A circular energy chain rolls round a robot's pedestal in a trough. Over one sector its upper run has to cross the waist's end stop, and this part keeps it from sagging into that.

- Datum: the waist axis, heights from the foot's underside, angles from the rear.
- Trough walls: faces at R175 and R237, stainless, 1.5 mm thick.
- Chain: 56 mm wide on R206; the underside of its upper run is at 283 mm.
- End stop: reaches up to 266 mm within 20° of the rear, and up to 248 mm between −61° and 61°.
- The chain's bend sweeps everything from 60° to 268° at this height, so that sector must stay free.
- Sagging links arrive from both ends and must not catch.
- Load: a few kilograms of chain and leads, sliding. 120 a year.

The shelf is a flat sector of 3 mm stainless sheet, from −76° to 44°, with its top at 281 mm. That is 2 mm under the chain's proper path, so it carries only what sags. Its underside clears the stop by 12 mm. Stainless needs no paint for the links to rub off, and it welds to the walls. The sector fills the whole 62 mm between them, so its curved edges are the weld lines.

A square end would catch a sagging link. Each end therefore runs on into a ramp, 28 mm long and bent down by 20°. The ramps are straight while the trough is round, so they are only 52 mm wide. At the full 62 mm their outer corners would reach almost R240 and foul the wall at R237.

With the ramps, the shelf ends about 5° short of the bend's sweep on either side. It is laser-cut, then bent twice on the brake.

CAD program (build123d, mm):

```python
"""Chain shelf. Welded between the guides, where the chain's bend never comes; it carries the upper run over the stop.
The waist axis is z, and the rear is +x. z = 0 is the shelf's underside, 278 above the foot's."""

import math
from build123d import *

Z = Vector(0, 0, 1)


def polar(radius, angle):
    return radius * math.cos(math.radians(angle)), radius * math.sin(math.radians(angle))


CHAIN_R = 206
CHAIN_W = 56
TROUGH_PLAY = 3
TROUGH_R = (CHAIN_R - CHAIN_W / 2 - TROUGH_PLAY, CHAIN_R + CHAIN_W / 2 + TROUGH_PLAY)
TRAY_T = 3
SHELF_ANGLES = (-76, 44)
RAMP_W, RAMP_ROOT, RAMP_LENGTH, RAMP_ANGLE = 52, 8, 28, 20  # at both ends of the shelf


def outline(*corners):
    """A polygon in XY; a corner (x, y, r) is rounded."""
    points = [c[:2] for c in corners]
    if sum(a[0] * b[1] - a[1] * b[0] for a, b in zip(points, points[1:] + points[:1])) < 0:
        points.reverse()
    with BuildSketch() as sketch:
        Polygon(*points, align=None)
        for x, y, r in (c for c in corners if len(c) > 2):
            fillet(sketch.vertices().sort_by_distance((x, y, 0))[0], r)
    return sketch.sketch


def sector(radii, angles):
    """A part of a ring about the origin."""
    with BuildSketch() as sketch:
        with BuildLine():
            for r in radii:
                CenterArc((0, 0), r, angles[0], angles[1] - angles[0])
            for angle in angles:
                Line(*[polar(r, angle) for r in radii])
        make_face()
    return sketch.sketch


SHELF_ENDS = [Rot(0, 0, angle) * Pos(CHAIN_R, 0) * Rot(0, 0, turn) for angle, turn in zip(SHELF_ANGLES, (-90, 90))]

t, (run, drop), (out, up) = TRAY_T, polar(RAMP_LENGTH, -RAMP_ANGLE), polar(TRAY_T, 90 - RAMP_ANGLE)
ramp = outline((0, 0), (RAMP_ROOT, 0, t), (RAMP_ROOT + run, drop), (RAMP_ROOT + run + out, drop + up),
               (RAMP_ROOT + t * math.tan(math.radians(RAMP_ANGLE / 2)), t, 2 * t), (0, t))
with BuildPart() as shelf:
    extrude(sector(TROUGH_R, SHELF_ANGLES), t, dir=Z)
    for end in SHELF_ENDS:
        extrude(end * (Plane.XZ * ramp), RAMP_W / 2, both=True)

result = shelf.part
```
